On a motor shaft, a keyed hub and an encoder ring must be clamped against a shoulder, and dust kept out where the shaft leaves the casing. Heights count from the encoder ring's outer face.

1. Shaft: 17-4PH stainless, thread M32 x 2 from 3 to 37.
2. Encoder ring: bore 35, outside 64 mm. Three screw heads, 5.5 mm wide, lie just below its face at 26.5 radius; don't press on them.
3. Casing: a still wall with a 70 mm bore ends at 2.5, where a 5.5 mm end plate with a 65.8 mm bore begins. The plate must come off with this part in place. Over 65 degrees the wall is open for a still readhead, whose top is level with the encoder ring's face, from 32.8 mm radius outward.
4. Gaps to still parts: 0.3 to 0.5 mm.
5. Up to 1,500 rpm with hard braking; it must not work loose, and must be released from outside.
6. Nothing beyond 35.
7. Yearly need: 200.

Stainless on stainless threads tends to seize, so I turn this nut in free-cutting brass.

Its clamping face is only 44 mm wide and ends at 22 mm radius, inside the screw heads, which start at 23.75. From there it steps back 0.5 mm to a thin slinger, 69.2 mm across and 1.5 mm thick. The slinger runs 0.4 mm inside the wall, 0.5 mm behind the end plate and 0.5 mm clear of the readhead's top. The body, 65 mm, fills the plate's bore with 0.4 mm all round. Dust must turn two corners, though only one where the wall is open for the readhead, and the plate still draws off over the body.

The nut is 24 mm long, so 16 mm stands outside the plate. There, at 16.5 mm height, a radial M6 thread takes a locking screw that bears on the shaft's thread. Its tip must be brass, since a steel point would bruise that thread and the nut would jam on its way off. Two 5 mm holes, 6 mm deep and 50 mm apart in the end face, take a pin spanner.

CAD program (build123d, mm):

```python
"""Collar nut."""

from math import dist
from build123d import *

M6 = (6, 1)
COLLAR_THREAD = (32, 2)
HOUSING_L = 169
RING_L = 38
COVER_L = 32
COVER_Z = HOUSING_L + RING_L
END_Z = COVER_Z + COVER_L
WEB_END = 19.5
WEB_BORE = 70
ENCODER_W = 10
ENCODER_Z = COVER_Z + WEB_END
COLLAR_D, COLLAR_L = 65, 24
COLLAR_FACE_D, COLLAR_LOCK_Z = 44, 16.5
RADIAL_GAP, AXIAL_GAP = 0.4, 0.5  # labyrinth round the collar and its slinger
SLINGER_D = WEB_BORE - 2 * RADIAL_GAP
COLLAR_Z = ENCODER_Z + ENCODER_W
SPANNER_HOLES, SPANNER_D, SPANNER_L = [(0, -25), (0, 25)], 5, 6


def corners(profile):
    """The profile's points, with its chamfers cut."""
    points = []
    for k, (d, z, *cut) in enumerate(profile):
        if not cut:
            points.append((d, z))
            continue
        for d1, z1, *_ in (profile[k - 1], profile[(k + 1) % len(profile)]):
            share = cut[0] / dist((d / 2, z), (d1 / 2, z1))
            points.append((d + (d1 - d) * share, z + (z1 - z) * share))
    return points


def section(profile):
    with BuildSketch(Plane.XZ, mode=Mode.PRIVATE) as half:
        Polygon(*[(d / 2, z) for d, z in corners(profile)], align=None)
    return half.sketch


def radial(angle, r, z):
    """A place on the side, its Z pointing outward."""
    return Rot(0, 0, angle) * Pos(r, 0, z) * Rot(0, 90, 0)


def hole(d, depth):
    Cylinder(d / 2, depth, align=(Align.CENTER, Align.CENTER, Align.MAX), mode=Mode.SUBTRACT)


SLINGER_END = END_Z - COLLAR_Z - AXIAL_GAP
COLLAR_NUT = [(COLLAR_THREAD[0], 0), (COLLAR_FACE_D, 0), (COLLAR_FACE_D + 2 * AXIAL_GAP, AXIAL_GAP), (SLINGER_D, AXIAL_GAP, 0.2),
              (SLINGER_D, SLINGER_END, 0.2), (COLLAR_D, SLINGER_END), (COLLAR_D, COLLAR_L, 0.5), (COLLAR_THREAD[0], COLLAR_L)]
COLLAR_LOCK = radial(180, COLLAR_D / 2, COLLAR_LOCK_Z)

with BuildPart() as nut:
    revolve(section(COLLAR_NUT))
    with Locations((0, 0, COLLAR_L)), Locations(*SPANNER_HOLES):
        hole(SPANNER_D, SPANNER_L)
    with Locations(COLLAR_LOCK):
        hole(M6[0], COLLAR_D / 2)

result = nut.part
```
